This contact takes 15 A from a wire into a solar connector's 4 mm pin. It is pushed into a plastic housing from behind and must lock there by itself. Positions run forward from its wire end, in mm.

- Wire: stranded copper, 2.5 mm², to be crimped.
- Housing: a sprung collar with a 6.8 bore ends at 6.9; in front of it the room is 7.9 wide and narrows to a step at 19.7; beyond that the bore is 5.5 wide up to a lip at 35.2.
- The mate's pin ends at 28.7.
- A separate louvred spring band, 4.7 across and 9.7 long, carries the current to the pin and must stay in place as the pin slides.
- Pull: 80 N, should the wire's clamp slip.
- Outdoor air, -20 to 40 °C.
- Yearly need: 200,000.

With a separate band to do the springing, the front can be a plain closed tube. I roll it from 0.35 mm strip to 5.4 mm across, with a 0.1 mm seam. It has 5.5 mm² of copper; the neck before the crimp has only 1.7, so its heat is to be tested.

The barbs must still spring out after folding through the collar, so the strip is CuCr1Zr in spring temper, tinned. The two barbs are 1.6 mm wide and point back to the wire. At 80 N they carry 80 / (2 x 1.6 x 0.35) = 71 MPa, and the bore keeps their tips from spreading further. Their roots meet the step and stop a push.

A progressive die suits the single thickness and 200,000 pieces. A bead behind the band and a lip before it, each 0.25 mm deep, are rolled in once the band is inside. The wire end is a B crimp 4.5 mm long.

CAD program (FreeCAD, mm):

```python
"""Socket contact."""

import math

import FreeCAD as App
import Part
from FreeCAD import Vector

CRIMP_W, CRIMP_H, CRIMP_R, CRIMP_L = 2.7, 1.1, 0.5, 4.5  # room of a closed B crimp, a sixth under the strands' section
CRIMP_TUCK = 0.8  # how deep the wings' tips turn into the strands
SOCKET_D, SOCKET_T, SOCKET_L = 5.4, 0.35, 35
BEAD_H, BEAD_L = 0.25, 0.6  # lip and bead, rolled in before and behind the contact band
NECK_L, SEAM, BARB_SLOT = 2, 0.1, 0.5
BARB_Y, BARB_L, BARB_ROOT, BARB_H, BARB_REACH = 7, 10, 2.5, 1.6, 3.6  # a pull spreads their tips against the bore
TAIL_L = BARB_Y + BARB_L + BARB_ROOT + BARB_SLOT
BAND_L = 9.7
BAND_Y = SOCKET_L - BEAD_L - BAND_L


def turned(points):
    """A solid of revolution about Y through points (radius, y)."""
    corners = [Vector(0, y, radius) for radius, y in points]
    face = Part.Face(Part.makePolygon(corners + corners[:1]))
    return face.revolve(Vector(0, 0, 0), Vector(0, 1, 0), 360)


def bar(width, z0, z1, y0, y1):
    """A bar from y0 to y1."""
    return Part.makeBox(width, y1 - y0, z1 - z0, Vector(-width / 2, y0, z0))


def crimp_form(wall, valley):
    """The strands in a closed B crimp, or with its wall the outside of the barrel; valley is the height between the lobes."""
    lobe_x, lobe_z = CRIMP_W / 2 - CRIMP_R, CRIMP_H / 2 - CRIMP_R
    radius = CRIMP_R + wall

    def on_lobe(z, angle):
        a = math.radians(angle)
        return Vector(lobe_x + radius * math.cos(a), 0, z + radius * math.sin(a))

    bottom = on_lobe(-lobe_z, -90)
    curves = [
        Part.Arc(bottom, on_lobe(-lobe_z, -45), on_lobe(-lobe_z, 0)),
        Part.LineSegment(on_lobe(-lobe_z, 0), on_lobe(lobe_z, 0)),
    ]
    if valley > lobe_z:
        tip = on_lobe(lobe_z, 180 - math.degrees(math.asin((valley - lobe_z) / radius)))
        curves.append(Part.Arc(on_lobe(lobe_z, 0), on_lobe(lobe_z, 90), tip))
    else:
        turn = math.degrees(math.asin((-lobe_z - valley) / radius))
        tip = on_lobe(-lobe_z, 180 + turn)
        curves += [
            Part.Arc(on_lobe(lobe_z, 0), on_lobe(lobe_z, 90), on_lobe(lobe_z, 180)),
            Part.LineSegment(on_lobe(lobe_z, 180), on_lobe(-lobe_z, 180)),
            Part.Arc(on_lobe(-lobe_z, 180), on_lobe(-lobe_z, 180 + turn / 2), tip),
        ]
    right = [curve.toShape() for curve in curves]
    left = [edge.mirror(Vector(0, 0, 0), Vector(1, 0, 0)) for edge in reversed(right)]
    top_line = Part.makeLine(tip, Vector(-tip.x, 0, tip.z))
    bottom_line = Part.makeLine(Vector(-bottom.x, 0, bottom.z), bottom)
    outline = Part.Wire(right + [top_line] + left + [bottom_line])
    return Part.Face(outline).extrude(Vector(0, CRIMP_L, 0))


def channel(y, width, floor, top, corner):
    """The outline of a U, closed at the top, square to the axis at y."""
    x = width / 2
    if 2 * corner < width:
        bend = corner * (1 - math.sqrt(0.5))
        curves = [
            Part.Arc(Vector(-x, y, floor + corner), Vector(-x + bend, y, floor + bend), Vector(-x + corner, y, floor)),
            Part.LineSegment(Vector(-x + corner, y, floor), Vector(x - corner, y, floor)),
            Part.Arc(Vector(x - corner, y, floor), Vector(x - bend, y, floor + bend), Vector(x, y, floor + corner)),
        ]
    else:
        corner = x
        curves = [Part.Arc(Vector(-x, y, floor + x), Vector(0, y, floor), Vector(x, y, floor + x))]
    sides = Part.makePolygon([
        Vector(x, y, floor + corner),
        Vector(x, y, top),
        Vector(-x, y, top),
        Vector(-x, y, floor + corner),
    ])
    return Part.Wire([curve.toShape() for curve in curves] + sides.Edges)


def pv_contact(d, t, outside):
    """A tube rolled shut along outside, (radius, y); two barbs on a trough; a B crimp."""
    r, root_y, neck_y = d / 2, BARB_Y + BARB_L, CRIMP_L + NECK_L
    outside = [(r, neck_y)] + outside
    tube = turned(outside + [(x - t, y) for x, y in reversed(outside)])
    tube = tube.cut([
        bar(SEAM, 0, d, 0, outside[-1][1]),
        bar(2 * d, 0, d, 0, TAIL_L),
        bar(2 * d, -BARB_SLOT, d, 0, root_y),
    ])

    points = [(r, root_y), (r, root_y + BARB_ROOT), (r - t, root_y + BARB_ROOT), (r - t, root_y),
              (BARB_REACH - t, BARB_Y), (BARB_REACH, BARB_Y), (r, root_y)]
    barb = Part.Face(Part.makePolygon([Vector(x, y, 0) for x, y in points])).extrude(Vector(0, 0, BARB_H))
    other_barb = barb.mirror(Vector(0, 0, 0), Vector(1, 0, 0))

    # neck
    lofts = []
    for wall in (t, 0):
        lofts.append(Part.makeLoft([
            channel(CRIMP_L, CRIMP_W + 2 * wall, -CRIMP_H / 2 - wall, r, CRIMP_R + wall),
            channel(neck_y, d - 2 * (t - wall), t - wall - r, r, r),
        ], True))
    neck = lofts[0].cut([lofts[1], bar(2 * d, CRIMP_R, d, 0, TAIL_L)])

    barrel = crimp_form(t, CRIMP_H / 4)  # the wings, pressed back to back
    crimp = barrel.cut(crimp_form(0, CRIMP_H / 2 - CRIMP_TUCK))

    return tube.multiFuse([barb, other_barb, neck, crimp]).removeSplitter()


r = SOCKET_D / 2
rolled = [(r, BAND_Y - 2 * BEAD_L), (r - BEAD_H, BAND_Y - BEAD_L), (r, BAND_Y), (r, BAND_Y + BAND_L), (r - BEAD_H, SOCKET_L)]

result = pv_contact(SOCKET_D, SOCKET_T, rolled)
Part.show(result)
```
